When an air cylinder's cushion has done its braking, this ring takes the last of the impact between piston and end cap. z = 0 is the floor of its recess in the cap; sizes in mm.
- Recess: 33 diameter up to z = 1.6, then a 32 mouth to the cap's end at z = 2.5. The ring must stay in without other parts.
- An 18 sleeve passes through the middle, from a 21 pocket.
- The floor has a 2 mm air hole at radius 14.8, which must stay open, and opposite it a blind hole, 2 diameter and 2 deep.
- Supply air must reach the piston's flat face while it rests on the ring.
- Resting thrust: up to 1,257 N, without metal touching.
- Greased at assembly, air without oil, -20 to +80 °C.
- 24,000 a year.

A soft part that snaps in, 24,000 times a year, is moulded in TPU, about 90 Shore A. The ring is 31.8 mm outside, with a 32.9 mm flange that is squeezed through the mouth and opens in the wider groove.

It is 4 mm thick, so it stands 1.5 mm above the cap. Six pads carry the piston on 374 mm²: 1,257 N gives 3.4 MPa. The estimated squeeze is 0.45 mm, still to be tested, which leaves about 1 mm before metal meets.

The gaps between the pads are 3 mm wide and 1 mm deep and spread the air over the piston. One is notched right through over the air hole. A 1.9 mm peg opposite drops into the blind hole and keeps the notch in place. The bore is 20 mm, 1 mm a side clear of the sleeve.

CAD program (CadQuery, mm):

```python
"""Bumper."""

import math
import cadquery as cq

CAP_L = 33
SPIGOT_L = 8
SPIGOT_END = CAP_L + SPIGOT_L
BREAK = 0.3
BUMPER_GROOVE_Z = 38.5
BYPASS_X = -9.2
BYPASS_Y = 11.6
BUMPER_PROUD = 1.5
BUMPER_FLANGE_D, BUMPER_FLANGE_L, BUMPER_D, BUMPER_BORE = 32.9, 1.5, 31.8, 20
BUMPER_PADS, BUMPER_GAP, BUMPER_GAP_DEPTH = 6, 3, 1
BUMPER_L = SPIGOT_END + BUMPER_PROUD - BUMPER_GROOVE_Z
PEG_D, PEG_L = 1.9, 1.5
BYPASS_R = math.hypot(BYPASS_X, BYPASS_Y)

flange = cq.Workplane("XY").circle(BUMPER_FLANGE_D / 2).extrude(BUMPER_FLANGE_L)
body = cq.Workplane("XY").circle(BUMPER_D / 2).extrude(BUMPER_L)
bore = cq.Workplane("XY").circle(BUMPER_BORE / 2).extrude(BUMPER_L)
bumper = flange.union(body).cut(bore)

# Gaps between the pads let the air spread over the piston
gaps = (
    cq.Workplane("XY", origin=(0, 0, BUMPER_L))
    .polarArray(BUMPER_D / 2, 0, 360, BUMPER_PADS)
    .rect(BUMPER_BORE, BUMPER_GAP)
    .extrude(-BUMPER_GAP_DEPTH)
)

# One gap is notched through over the bypass, and a peg opposite keeps it there
notch_x = BUMPER_D / 2 + BUMPER_GAP
notch = (
    cq.Workplane("XY")
    .center(notch_x, 0)
    .slot2D(2 * (notch_x - BYPASS_R) + BUMPER_GAP, BUMPER_GAP)
    .extrude(BUMPER_L)
)
peg = (
    cq.Workplane("XY")
    .center(-BYPASS_R, 0)
    .circle(PEG_D / 2)
    .extrude(-PEG_L)
    .faces("<Z")
    .edges()
    .chamfer(BREAK)
)

result = bumper.cut(gaps).cut(notch).union(peg)
```
